- 600 of these are needed a year.
- Purpose: hold down a thin sheet tray that closes the channel of a robot track, so that its edges don't lift or rattle.
- The tray is 300 mm wide and 2 mm thick, with both edges folded down onto the deck. Its flat top is the height datum, its centreline the side datum.
- Two M6 threaded bosses touch the sheet from below, 55 mm either side of the centreline. Their threads are 10 mm deep.
- If someone treads on one edge, the other may lift with about 100 N.
- A carriage passes overhead. Its lowest bolt head clears the tray by 11.5 mm, so screw heads should not stand up.

The bar has to press on the tray's full width from two screws near the middle, and stay low. A 330 mm length of 50 × 6 mm flat bar in S235 spans both folded edges with 15 mm to spare at each end. It is sawn, chamfered at the ends, drilled and oiled. Sharp sawn ends can cut a hand that fits the bar or cleans the channel, so a 0.5 mm chamfer runs round both.

An edge that lifts with 100 N acts 95 mm from the screw: 100 × 95 / 219 = 43 MPa, with the countersink's full width taken off the section.

The screws are countersunk, so the highest point is the bar's own 6 mm, which leaves 5.5 mm under the passing bolt. The countersink is 3.4 mm deep and leaves 2.6 mm of metal below. A 4 mm bar would keep only 0.6 mm there.

The model, in build123d:

```python
"""Tray bar."""

from collections import namedtuple
from build123d import *

BAR_L = 330
BAR_W = 50
BAR_T = 6
BAR_SCREW_Y = 55
EDGE_BREAK = 0.5  # round the sawn ends, which a hand meets
COARSE = {4: 0.7, 5: 0.8, 6: 1, 8: 1.25, 10: 1.5, 12: 1.75, 16: 2, 20: 2.5}
SUNK = 2.24  # ISO 10642: head over shank
DOWN = (0, 0, -1)
SIDES = (-1, 1)
ON_BASE = (Align.CENTER, Align.CENTER, Align.MIN)
Bore = namedtuple("Bore", "at along d depth kind through sink pitch", defaults=("drill", True, 0, 0))


def core_hole(h):
    """Diameter and depth of the drill that comes before a tap or reamer."""
    if h.kind == "tap":
        pitch = h.pitch or COARSE[h.d]
        return round(h.d - pitch + 0.01, 1), h.depth + 3 * pitch
    return (h.d - (0.5 if h.d > 13 else 0.2), h.depth) if h.kind == "ream" else (h.d, h.depth)


def drilled(holes):
    """What the holes take away; blind ones end in the drill's point."""
    cutters = []
    for h in holes:
        core, deep = core_hole(h)
        mouth = [(h.sink / 2, 0), (h.d / 2, (h.sink - h.d) / 2)] if h.sink else [(h.d / 2, 0)]
        end = [] if h.through or core == h.d else [(core / 2, z) for z in sorted({h.depth, deep})]
        rim = [(0, 0), *mouth, (h.d / 2, h.depth), *end, (0, h.depth if h.through else deep + 0.3 * core)]
        cutters.append(Plane(h.at, z_dir=h.along).location * Solid.revolve(Face(Wire.make_polygon([(r, 0, z) for r, z in rim])), 360, Axis.Z))
    return cutters


BAR_HOLES = [Bore((0, s * BAR_SCREW_Y, BAR_T), DOWN, 6.6, BAR_T, sink=SUNK * 6) for s in SIDES]

with BuildPart() as bar:
    Box(BAR_W, BAR_L, BAR_T, align=ON_BASE)
    chamfer(bar.faces().filter_by(Axis.Y).edges(), EDGE_BREAK)
    add(drilled(BAR_HOLES), mode=Mode.SUBTRACT)

result = bar.part
```
